Design the hood through which a servo motor's power cable leaves, toward the front. 6,000 a year.

Origin: midway between its two M3 screws, which sit at y ±9.5; x runs to the rear, and z = 0 is 0.8 mm above the motor's flat top. A soft gasket, 1.2 thick, must be squeezed to 0.8 in between. The hood is painted white, and must be earthed to the motor.

The cores rise between x −4.5 and 6. An earth screw stands at (3.5, 2), and a small plug, 2.4 high, hangs from the roof. The cable is 7 across, with its axis at z 5.5. A rubber bush is moulded on it: collar 10 across, 2 long, outside; then a neck 8.9 wide and 5 long, round on top with straight sides down to the motor; then wings 14 wide and 3 long, up to z 6.5. The hood comes down over it and must hold it against push, pull and twist.

The arm's cover leaves 19 above z = 0.

A die casting in A380 that opens in two halves, with no slides, gives this hood to size. So every hollow faces up or down, with draft.

The bush's slot is cut from below into the front wall, 8.6 wide with a round top, so the hood simply drops over the cable. Its straight sides keep the bush from twisting. It squeezes the 8.9 neck by 0.3, which seals it. The wall is 4.5 thick: the collar stops against its outside, the wings against its inside. A bay 18 wide behind it gives the wings room.

Further back the hollow is 10 wide under a 1.6 mm roof. The top is 12.3 high, enough for the plug over the earth screw.

Two feet, 5.6 across, stand 0.8 below the foot. They reach the motor before the gasket is crushed, so they set its squeeze and make the earth contact. For that, their undersides and the motor's top beneath them must be kept free of paint. The screw heads sit in open-sided pockets on 4 mm of metal.

CAD program (build123d, mm):

```python
"""Cable outlet."""

import functools
import math
from build123d import *

DRAFT = 1  # degrees; the screws' holes have 1.5 times this
CORE_DRAFT = 2  # the least on all other walls, inside and outside
M3_CLEAR = 3.4
OUTLET_FRONT, OUTLET_REAR, OUTLET_WIDTH, OUTLET_CORNER = 15.5, 8.5, 25, 1.5
OUTLET_BASE, OUTLET_HIGH, OUTLET_NOSE_HIGH, OUTLET_CREST = 4, 12.3, 11, 4
OUTLET_BACK_R, OUTLET_SHOULDER_R, OUTLET_STEP = 6, 6.5, 0.4
OUTLET_SCREW_Y, OUTLET_POCKET = 9.5, 6.4
OUTLET_NOSE_LEAN = 3.5  # degrees: the die's halves shut on each other at this wall
OUTLET_WALL, OUTLET_ROOM_WIDTH, OUTLET_NECK = 1.6, 10, 4.5
OUTLET_BAY_WIDTH, OUTLET_BAY_LENGTH, OUTLET_BAY_HIGH = 18, 6, 7  # cored out beside the cable
CABLE_Z = 5.5
BUSH_D = 8.6
GASKET_SQUEEZED = 0.8
OUTLET_FOOT = 5.6
TOP = (Align.CENTER, Align.CENTER, Align.MAX)


def tan(degrees):
    return math.tan(math.radians(degrees))


def outline(corners, plane=Plane.XY):
    """A sketch through corners (x, y[, radius])."""
    with BuildSketch(plane) as sketch:
        with BuildLine():
            Polyline(*[c[:2] for c in corners], close=True)
        make_face()
        for radius in {c[2] for c in corners if len(c) > 2}:
            spots = [Vector(c[:2]) for c in corners if c[2:] == (radius,)]
            fillet([v for v in sketch.vertices() if any((Vector(v) - s).length < 1e-6 for s in spots)], radius)
    return sketch.sketch


OUTLET_MIDDLE, OUTLET_LENGTH = (OUTLET_REAR - OUTLET_FRONT) / 2, OUTLET_FRONT + OUTLET_REAR
OUTLET_SCREWS = [(0, -OUTLET_SCREW_Y), (0, OUTLET_SCREW_Y)]


@functools.cache
def outlet_room():
    """The hollow under the outlet's hood, for the cores, the brake's plug and the earth screw."""
    front, rear, high = OUTLET_NECK - OUTLET_FRONT, OUTLET_REAR - OUTLET_WALL, OUTLET_HIGH - OUTLET_WALL
    lean = high * tan(CORE_DRAFT)
    with BuildPart() as room:
        side = [(front, 0), (rear, 0), (rear - lean, high, OUTLET_BACK_R - OUTLET_WALL), (-OUTLET_CREST - 1, high), (front + lean, high - 0.5)]
        extrude(outline(side, Plane.XZ), amount=OUTLET_WIDTH, both=True)
        half = OUTLET_ROOM_WIDTH / 2
        extrude(outline([(-half, 0), (half, 0), (half - lean, high + 0.1, 2), (lean - half, high + 0.1, 2)], Plane.YZ), amount=OUTLET_LENGTH, both=True, mode=Mode.INTERSECT)
        with BuildSketch():
            with Locations((front + OUTLET_BAY_LENGTH / 2 + 0.3, 0)):
                RectangleRounded(OUTLET_BAY_LENGTH, OUTLET_BAY_WIDTH, 2)
        extrude(amount=OUTLET_BAY_HIGH, taper=2 * CORE_DRAFT)
    return room.part


def arch(width, foot):
    """The sketch, across the cable, of a round top about it and drafted sides down to that foot."""
    flare = (CABLE_Z - foot) * tan(CORE_DRAFT)
    with BuildSketch(Plane.YZ.offset(-OUTLET_FRONT)) as sketch:
        with BuildLine():
            Polyline((-width / 2, CABLE_Z), (-width / 2 - flare, foot), (width / 2 + flare, foot), (width / 2, CABLE_Z))
            ThreePointArc((width / 2, CABLE_Z), (0, CABLE_Z + width / 2), (-width / 2, CABLE_Z))
        make_face()
    return sketch.sketch


def bush_slot():
    """In the outlet's front wall, and open below: the hood comes down over the cable's bush."""
    with BuildPart(mode=Mode.PRIVATE) as slot:
        extrude(arch(BUSH_D, 0), amount=OUTLET_NECK + 1, dir=(1, 0, 0))
    return slot.part


@functools.cache
def outlet_hood():
    half, lean = OUTLET_WIDTH / 2 - OUTLET_STEP, OUTLET_HIGH * tan(CORE_DRAFT)
    with BuildPart() as hood:
        side = [(-OUTLET_FRONT, 0), (OUTLET_REAR, 0), (OUTLET_REAR - lean, OUTLET_HIGH, OUTLET_BACK_R), (-OUTLET_CREST, OUTLET_HIGH, 8),
                (OUTLET_NOSE_HIGH * tan(OUTLET_NOSE_LEAN) - OUTLET_FRONT, OUTLET_NOSE_HIGH)]
        extrude(outline(side, Plane.XZ), amount=OUTLET_WIDTH, both=True)
        lip = half + OUTLET_STEP - OUTLET_BASE * tan(CORE_DRAFT)
        end = [(half + OUTLET_STEP, 0), (lip, OUTLET_BASE), (lip - OUTLET_STEP, OUTLET_BASE + OUTLET_STEP), (half - 2 * lean, OUTLET_HIGH + 0.1, OUTLET_SHOULDER_R)]
        extrude(outline(end + [(-y, *rest) for y, *rest in end[::-1]], Plane.YZ), amount=OUTLET_LENGTH, both=True, mode=Mode.INTERSECT)
        with BuildSketch():
            with Locations((OUTLET_MIDDLE, 0)):
                RectangleRounded(OUTLET_LENGTH, OUTLET_WIDTH, OUTLET_CORNER)
        extrude(amount=OUTLET_HIGH + 1, taper=CORE_DRAFT, mode=Mode.INTERSECT)
        with BuildSketch(Plane.XY.offset(OUTLET_BASE)):  # pockets for the screws' heads
            with Locations(*[(0, y + math.copysign(OUTLET_POCKET / 2, y)) for _, y in OUTLET_SCREWS]):
                SlotCenterToCenter(OUTLET_POCKET, OUTLET_POCKET, rotation=90)
        extrude(amount=OUTLET_HIGH, taper=-CORE_DRAFT, mode=Mode.SUBTRACT)
    return hood.part


def outlet_feet():
    with BuildPart(mode=Mode.PRIVATE) as feet:
        with Locations(*OUTLET_SCREWS):
            Cone(OUTLET_FOOT / 2, OUTLET_FOOT / 2 + GASKET_SQUEEZED * tan(CORE_DRAFT), GASKET_SQUEEZED, align=TOP)
    return feet.part


def outlet_pins():
    """The screws' cored holes."""
    length = OUTLET_BASE + GASKET_SQUEEZED
    with BuildPart(mode=Mode.PRIVATE) as pins:
        with Locations(*[(x, y, OUTLET_BASE) for x, y in OUTLET_SCREWS]):
            Cone(M3_CLEAR / 2 + length * tan(1.5 * DRAFT), M3_CLEAR / 2, length, align=TOP)
    return pins.part


with BuildPart() as outlet:
    add([outlet_hood(), outlet_feet()])
    add([outlet_room(), bush_slot(), outlet_pins()], mode=Mode.SUBTRACT)

result = outlet.part
```
